The front lamp of a toy quadcopter shines through a round lens, framed by this ring. Measure along the ring's axis from the front face of the shells, forward positive.

- The ring is held by the front wall of two shells that close on each other at a seam 0.8 mm below the axis. There is no access from the side.
- The wall is 1 mm thick and leans back 2° either way from the seam, so its inner face lies 1.0 to 1.2 mm behind the datum.
- The opening is 4.75 mm in radius, open toward the seam in both shells. The ring must cover it.
- The lens is 7.3 mm across and goes in from behind. Its 10.1 mm flange is bonded to the ring's rear end and must clear the wall's inner face.
- The lens's dome reaches 1.9 mm forward and must be shielded from knocks.
- 200,000 a year, for a cheap toy that is dropped from 1.5 m.

An opening split by the seam can trap a neck, so the ring needs no screw or clip. I make it a turned shape that a plain two-part mould releases, in ABS.

The neck is 9.3 mm across in the 9.5 mm opening and 1.4 mm long. With the lens's flange on its end, the wall is caught between ring and lens with 0.2 to 0.4 mm of play.

In front, the ring is 13.3 mm across, so it covers the opening by 1.9 mm all round. From a 0.7 mm land it slopes in to a 10.5 mm face, 2.2 mm forward. That is 0.3 mm ahead of the lens's dome, so a flat wall meets the ring first.

The bore is 7.5 mm, 0.1 mm a side round the lens, and opens to 8.6 mm at the mouth. The outer edges and the mouth's rim are rounded by 0.4 mm.

The model, in CadQuery:

```python
"""Nose ring. Its axis is z, forward from its seat on the shells."""

import cadquery as cq

RING_D, RING_FACE_D, RING_MOUTH_D, RING_BORE_D = 13.3, 10.5, 8.6, 7.5
RING_T, RING_LAND, RING_MOUTH_DEPTH = 2.2, 0.7, 0.7
RING_NECK_D, RING_NECK_L = 9.3, 1.4


def turned(*profile):
    """The solid that a profile of (radius, z) points sweeps about z."""
    return cq.Workplane("XZ").polyline(profile).close().revolve(360, (0, 0, 0), (0, 1, 0))


bore = RING_BORE_D / 2
ring = turned((bore + 0.15, -RING_NECK_L), (RING_NECK_D / 2 - 0.03, -RING_NECK_L), (RING_NECK_D / 2, 0), (RING_D / 2, 0),
              (RING_D / 2 - 0.05, RING_LAND), (RING_FACE_D / 2, RING_T),
              (RING_MOUTH_D / 2, RING_T), (bore, RING_T - RING_MOUTH_DEPTH), (bore, -RING_NECK_L + 0.3))
ring = (
    ring.edges("%CIRCLE")
    .filter(lambda edge: edge.Center().z > RING_LAND - 0.01 and edge.radius() > bore + 0.1)
    .fillet(0.4)
)

result = ring
```
